- End wall of the housing over a CO2 laser tube, round a service door.
- Datum: the wall's outer face, the beam's top and its centre line; y forwards, "in" towards the tube.
- Beam: M5 threads 32 mm in, at y ±76.
- Roof ridge: rests 292 mm up; tapping screws 16 mm in, at y ±40. It brings 110 N with the lids.
- Door: from y -205 to 163, from 21 to 233 mm up.
- A separate corner shell closes the rear corner up to 234 mm. Its inside radius is 28 mm, its rear face at y -285, and it reaches 307 mm in. Its bottom flange, 1.9 mm thick, lies on the beam as far forward as y -168.
- The front lid's inside lies at y 283.5, its upper corner rounded to 48 mm inside.
- 60 a year.

The door takes most of this wall. What remains is a frame open to the rear: a low sill, a column in front of the door and a band above it. I cut and bend it from 1.9 mm DC01 and weld the joints.

A flange 44 mm deep at the bottom takes the beam's screws. One of 25 mm at the top carries the ridge and stiffens the band. The band goes on round the rear corner at the shell's own 28 mm radius and ends 307 mm in, level with the shell, so the two read as one surface with a 1 mm joint. If the band hung free, the joint would close at its inner end: the part that runs in weighs 2.3 N, and its 390 N mm would twist the band behind the ridge by 390 x 205 / (80,000 x 183) = 0.0055 rad, which lowers that end by 1.7 mm. So the band has a foot there, 1 mm deep and 20 mm long, cut in one with its lower edge. It stands on the shell's upper edge, carries 390 / 297 = 1.3 N and keeps the rest of the joint at 1 mm.

Over the door the band hangs from the front column, but for the foot's 1.3 N. The ridge's 110 N acts about 165 mm from it: 18,150 / (1.9 x 52.7² / 6) = 21 MPa, and a sag of 0.03 mm. The door's gap stays even.

The front upper corner is rounded to 45 mm, so that it lies inside the lid.

The part in build123d (millimetres):

```python
"""Case end wall left.

Drawn from the machine's middle and the floor: the wall's outer face lies at x = -1268, the beam's top at z = 965.8,
and "in" is +x; y is measured from the beam's centre line.
"""

from typing import NamedTuple
from build123d import *

X, Y, Z = Vector(1, 0, 0), Vector(0, 1, 0), Vector(0, 0, 1)
LEFT, RIGHT = SIDES = (-1, 1)
CUT = Mode.SUBTRACT
CLEARANCE = {3: 3.4, 4: 4.5, 4.2: 4.8, 5: 5.5, 6: 6.6, 8: 9, 10: 11, 16: 16.5}
TAPPING_PILOT = 3.3


class Screws(NamedTuple):
    """Equal screws: the spots where their heads bear, and the way that the heads face."""
    head: str
    d: float
    length: float
    way: Vector
    spots: list

    @property
    def name(self):
        return f"{self.head} screw {'' if self.head == 'Tapping' else 'M'}{self.d}x{self.length}"

    @property
    def places(self):
        return [Plane(spot, z_dir=self.way).location for spot in self.spots]

    def moved(self, place):
        way = (place * Pos(self.way)).position - place.position
        return self._replace(way=way, spots=[tuple((place * Pos(spot)).position) for spot in self.spots])

    def on(self, side):
        """The right side's screws on either side."""
        return self._replace(way=Vector(side * self.way.X, self.way.Y, self.way.Z), spots=[(side * x, y, z) for x, y, z in self.spots])


def grid(xs, ys, zs):
    listed = [v if isinstance(v, (list, tuple)) else [v] for v in (xs, ys, zs)]
    return [(x, y, z) for x in listed[0] for y in listed[1] for z in listed[2]]


def both(half, middle=0):
    return [middle - half, middle + half]


def buttons(way, *spots, length=12):
    return Screws("Button", 5, length, way, grid(*spots))


def tappers(way, *spots):
    return Screws("Tapping", 4.2, 9.5, way, grid(*spots))


THIN, SHEET, STOUT = 1.52, 1.9, 3.04  # 16, 14 and 11 gauge
QUARTER = 6.35
BEND = {THIN: 2, SHEET: 2.5, STOUT: 4, QUARTER: 8}  # inside radius
SETBACK = SHEET + BEND[SHEET]
DECK_BEAM_Z = 915
CELL = 76.2
BENCH_Z = DECK_BEAM_Z + 50.8  # the beam's top carries all the optics
CASE_X = 1268
CASE_Y = 285
CASE_TOP = 1260
BAND_Z = 1200
CASE_SEAM = 960
CASE_NOSE = 48
CASE_CORNER = 28
CASE_LIP = -168
END_DOOR_Y = (-206, 165)
END_DOOR_Z = 985
END_WALL_SCREWS = buttons(Z, 1236, both(CELL), BENCH_Z + SHEET)
RIDGE_SCREWS = tappers(Z, 1252, both(40), CASE_TOP)


def across(axis, at):
    """The plane square to an axis; its sketch coordinates are (y, z), (x, z) or (x, y)."""
    return Plane.YZ.offset(at) if axis == X else Plane.XZ.offset(-at) if axis == Y else Plane.XY.offset(at)


def block(xs, ys, zs, mode=Mode.ADD):
    with Locations((sum(xs) / 2, sum(ys) / 2, sum(zs) / 2)):
        Box(*(abs(b - a) for a, b in (xs, ys, zs)), mode=mode)


def inside(path, by):
    """The path that runs a distance to the left of another."""
    points = [Vector(*p) for p in path]
    normals = [Z.cross(b - a).normalized() for a, b in zip(points, points[1:])]
    pairs = zip(normals[:1] + normals, normals + normals[-1:])
    return [tuple(p + (m + n) * (by / (1 + m.dot(n))))[:2] for p, (m, n) in zip(points, pairs)]


def fold(axis, path, span, t=SHEET, radius=None):
    """Bent sheet: the metal lies to the left of the path, with the brake's radius in each corner."""
    radius, back = radius or BEND[t], inside(path, t)
    with BuildSketch(across(axis, min(span))) as section:
        Polygon(*path, *back[::-1], align=None)
        for k in range(1, len(path) - 1):
            a, b, c = (Vector(*p) for p in path[k - 1:k + 2])
            outer, inner = (path[k], back[k]) if (b - a).cross(c - b).Z > 0 else (back[k], path[k])
            fillet(section.vertices().sort_by_distance(inner)[0], radius)
            fillet(section.vertices().sort_by_distance(outer)[0], radius + t)
    extrude(section.sketch, abs(span[1] - span[0]), dir=axis)


def drill(holes):
    """Holes in one go, each as its diameter, its two ends along the z of its places, and these."""
    drills = [place * Pos(0, 0, low) * Solid.make_cylinder(d / 2, high - low) for d, (low, high), places in holes for place in places]
    add(drills, mode=CUT, clean=False)


def clear(*patterns, extra=0):
    drill((CLEARANCE[screws.d] + extra, (-screws.length, 0), screws.places) for screws in patterns)


def pilot(*patterns):
    drill((TAPPING_PILOT, (-screws.length - 3.5, 0), screws.places) for screws in patterns)


def hand(side):
    """Pieces are drawn for the right side, and mirrored for the left."""
    if side == LEFT:
        mirror(about=Plane.YZ, mode=Mode.REPLACE)


side = LEFT

half, top, faces = CASE_Y - SHEET - 0.5, CASE_TOP - SHEET, (CASE_X - SHEET, CASE_X)
with BuildPart() as wall:
    block(faces, (END_DOOR_Y[0], half), (BENCH_Z + SETBACK, top - SETBACK))
    fillet(wall.edges().filter_by(Axis.X).group_by(Axis.Z)[-1].sort_by(Axis.Y)[-1], CASE_NOSE - 3)
    block(faces, (-CASE_Y, END_DOOR_Y[1]), (END_DOOR_Z, BAND_Z + 1), CUT)
    block(faces, (-CASE_Y, END_DOOR_Y[0] + 1), (BENCH_Z, END_DOOR_Z), CUT)
    fold(Y, [(CASE_X - 44, BENCH_Z), (CASE_X, BENCH_Z), (CASE_X, END_DOOR_Z)], (CASE_LIP + 4, half - 8))
    fold(Y, [(CASE_X, BAND_Z + 10), (CASE_X, top), (CASE_X - 25, top)], (CASE_CORNER + 12 - CASE_Y, half - CASE_NOSE - 4))
    fold(Z, [(CASE_SEAM + 1, -CASE_Y), (CASE_X, -CASE_Y), (CASE_X, END_DOOR_Y[0])], (BAND_Z + 1, top - SETBACK), radius=CASE_CORNER)
    block((CASE_SEAM + 1, CASE_X - CASE_CORNER - 12), (-CASE_Y, SHEET - CASE_Y), (BAND_Z + 1, top))
    block((CASE_SEAM + 1, CASE_SEAM + 21), (-CASE_Y, SHEET - CASE_Y), (BAND_Z, BAND_Z + 1))  # a foot on the corner shell keeps the joint open
    clear(END_WALL_SCREWS)
    pilot(RIDGE_SCREWS)
    hand(side)

result = wall.part
```
